- Yearly need: 30.
- A small stainless steel cable wheel swings 75° each way on a fixed axle, at up to 180°/s. This part is the bearing between them.
- Datum: the lower end of the wheel's bore. The bore is 3.30 mm H6 and 1.9 mm long.
- The axle is hardened stainless steel, ground to 2.69 mm. Its 3.2 mm head has its underside 1.75 mm above the datum and takes the wheel's thrust.
- A collar on the axle lies 0.05 mm below the datum and must stay clear while the thrust acts.
- Side load: up to 32 N, off centre toward the lower end. Thrust: up to 5.6 N toward the head.
- It is greased for life and sterilised cold.

The axle and wheel are both stainless, so the bearing between them has to be a different metal. Lead-free phosphor bronze runs well on a hard ground journal in grease.

The mean pressure is 32/(2.7 × 1.75) = 6.8 MPa. The off-centre load raises it to an estimated 26 MPa at the edges, of about 40 that this bronze takes.

The outside is 3.33 mm, 0.03 over the seat, so the bush presses in and needs no flange. Pressing closes the 2.7 mm bore, which is reamed again in the wheel and leaves 0.01 mm of play on the axle. The length of 1.75 mm brings the upper end to the axle's head, where it serves as the thrust face. Breaks of 0.04 mm on that end's edges lead the bush into its seat and the axle into the bore. It is turned from bar, with seat, bore and thrust face in one clamping.

The model, in build123d:

```python
"""Wheel bush. The datum, the lower end of the wheel's bore, lies at z = 2.85.

Pressed in from below, until a stepped punch lands on the wheel's lower face, and reamed after pressing.

Bore and thrust face run on the hardened axle, in PFPE grease."""

from build123d import *

EDGE_BREAK = 0.04
WHEEL_BORE = 3.3  # ground H6 after hardening; it seats the bush, and the axle's head lies in it
COLLAR_RECESS_FLOOR = 2.85
WHEEL_BUSH_BORE = 2.7  # reamed H7 after pressing, and each axle is ground to suit its wheel
WHEEL_BUSH_PRESS, WHEEL_BUSH_TOP = 0.03, 4.6
WHEEL_BUSH_D = WHEEL_BORE + WHEEL_BUSH_PRESS


def ring(outside, bore, length):
    """A plain ring that stands on z = 0."""
    with BuildPart() as part:
        with BuildSketch():
            Circle(outside / 2)
            Circle(bore / 2, mode=Mode.SUBTRACT)
        extrude(amount=length)
    return part.part


def round_edges(part, diameter, *heights):
    return [edge for edge in part.edges().filter_by(GeomType.CIRCLE)
            if abs(2 * edge.radius - diameter) < 1e-4 and any(abs(edge.arc_center.Z - z) < 1e-4 for z in heights)]


with BuildPart() as bush:
    with Locations((0, 0, COLLAR_RECESS_FLOOR)):
        add(ring(WHEEL_BUSH_D, WHEEL_BUSH_BORE, WHEEL_BUSH_TOP - COLLAR_RECESS_FLOOR))
    chamfer(round_edges(bush, WHEEL_BUSH_D, WHEEL_BUSH_TOP) + round_edges(bush, WHEEL_BUSH_BORE, WHEEL_BUSH_TOP), EDGE_BREAK)

result = bush.part
```
